Two arms on the shaft of a welding-fixture clamp carry the customer's tooling and press it on the sheet. Both are the same piece. Sizes run from the shaft axis.

- Shaft: a 21.96 mm square, its corners turned to 27 mm diameter, 25.5 mm long. The arm must go on by hand and then sit without play.
- A separate cap, 23 mm thick, closes round the far half of the square, starting 0.5 mm beyond the axis. It is drilled for M10 × 35 screws, 17.5 mm either side of the axis.
- Tooling face: 15 mm to the side of the axis, reaching 144 mm.
- Tooling holes at 135 and 105 mm for 6 mm dowels, and at 120 and 90 mm for M8 screws.
- Torque on each arm: 210 N m clamping, 900 N m held.
- Dry hall, weld spatter. 6,000 a year.

Flat and thick, the arm is laser cut from tempered 42CrMo4 plate; its faces, seat and holes are milled and it is blackened for the dry hall.

The section is 20 × 28 mm. With 900 N m held at the tip, bending where the arm leaves its hub, 25 mm from the axis, is 744 N m, or about 285 MPa. A 3 mm radius eases that corner.

The seat is half a square, 22 mm between its flanks, so the arm slides on with 0.04 mm to spare. It ends 0.5 mm short of the axis. A 1 mm gap to the cap therefore stays open, and the screws squeeze the square and take up the play. The hub is 50 mm wide to hold the two M10 threads, 14 mm deep; the screws reach 11 mm into them.

The dowel holes are 6 mm and the screw holes 9.5 mm, countersunk to 11 mm on the back.

CAD program (CadQuery, mm):

```python
"""Arm."""

import cadquery as cq

TAP_LEAD = 0.3
TAP_DRILL = {3: 2.5, 4: 3.3, 5: 4.2, 6: 5, 8: 6.8, 10: 8.5}
SQUARE = 22
SQUARE_PLAY = 0.04
SQUARE_FLATS = SQUARE - SQUARE_PLAY
ARM_W, ARM_T, ARM_L = 20, 28, 144
ARM_OFFSET = 15
ARM_HEEL_R = 33
ARM_FIRST_HOLE, ARM_PITCH = 9, 15
ARM_DOWEL_D, ARM_DOWEL_LEAD = 6, 0.3  # 6 H7 for the tooling's ISO 2338 dowels
ARM_HOLE_D, ARM_SINK_D = 9.5, 11  # for the tooling's M8 screws
ARM_HOLES = [ARM_L - ARM_FIRST_HOLE - k * ARM_PITCH for k in range(4)]
ARM_HUB, ARM_ROOT_R, SPLIT_GAP, SEAT_R = 50, 3, 1, 1
CAP_SCREWS = 35
ARM_THREAD = 14
ARM_DEPTH = 16.5
ARM_SCREW = 10

# the floors of arm and cap bear on the square
seat = (
    cq.Workplane("XY")
    .rect(SQUARE_FLATS, SQUARE)
    .extrude(ARM_W, both=True)
    .edges("|Z")
    .fillet(SEAT_R)
)

face, back, split = -ARM_OFFSET, -ARM_OFFSET - ARM_T, -SPLIT_GAP / 2
arm = (
    cq.Workplane("XY")
    .moveTo(back + ARM_HEEL_R, -ARM_HUB / 2)
    .lineTo(split, -ARM_HUB / 2)
    .lineTo(split, ARM_HUB / 2)
    .lineTo(face + ARM_ROOT_R, ARM_HUB / 2)
    .tangentArcPoint((face, ARM_HUB / 2 + ARM_ROOT_R), relative=False)
    .lineTo(face, ARM_L)
    .lineTo(back, ARM_L)
    .lineTo(back, -ARM_HUB / 2 + ARM_HEEL_R)
    .tangentArcPoint((back + ARM_HEEL_R, -ARM_HUB / 2), relative=False)
    .close()
    .extrude(ARM_W / 2, both=True)
    .cut(seat)
)

# dowel and screw holes for the tooling, from the back
back_plane = cq.Workplane("ZY", origin=(back, 0, 0))
arm = (
    arm.copyWorkplane(back_plane)
    .pushPoints([(0, y) for y in ARM_HOLES[0::2]])
    .cskHole(ARM_DOWEL_D, ARM_DOWEL_D + 2 * ARM_DOWEL_LEAD, 90)
    .copyWorkplane(back_plane)
    .pushPoints([(0, y) for y in ARM_HOLES[1::2]])
    .cskHole(ARM_HOLE_D, ARM_SINK_D, 90)
)

# tapped holes for the cap screws, from the split
split_plane = cq.Workplane("YZ", origin=(split, 0, 0))
screws = [(s * CAP_SCREWS / 2, 0) for s in (-1, 1)]
arm = (
    arm.copyWorkplane(split_plane)
    .pushPoints(screws)
    .cskHole(ARM_SCREW, ARM_SCREW + 2 * TAP_LEAD, 90, depth=ARM_THREAD)
    .copyWorkplane(split_plane)
    .pushPoints(screws)
    .hole(TAP_DRILL[ARM_SCREW], ARM_DEPTH)
)

result = arm
```
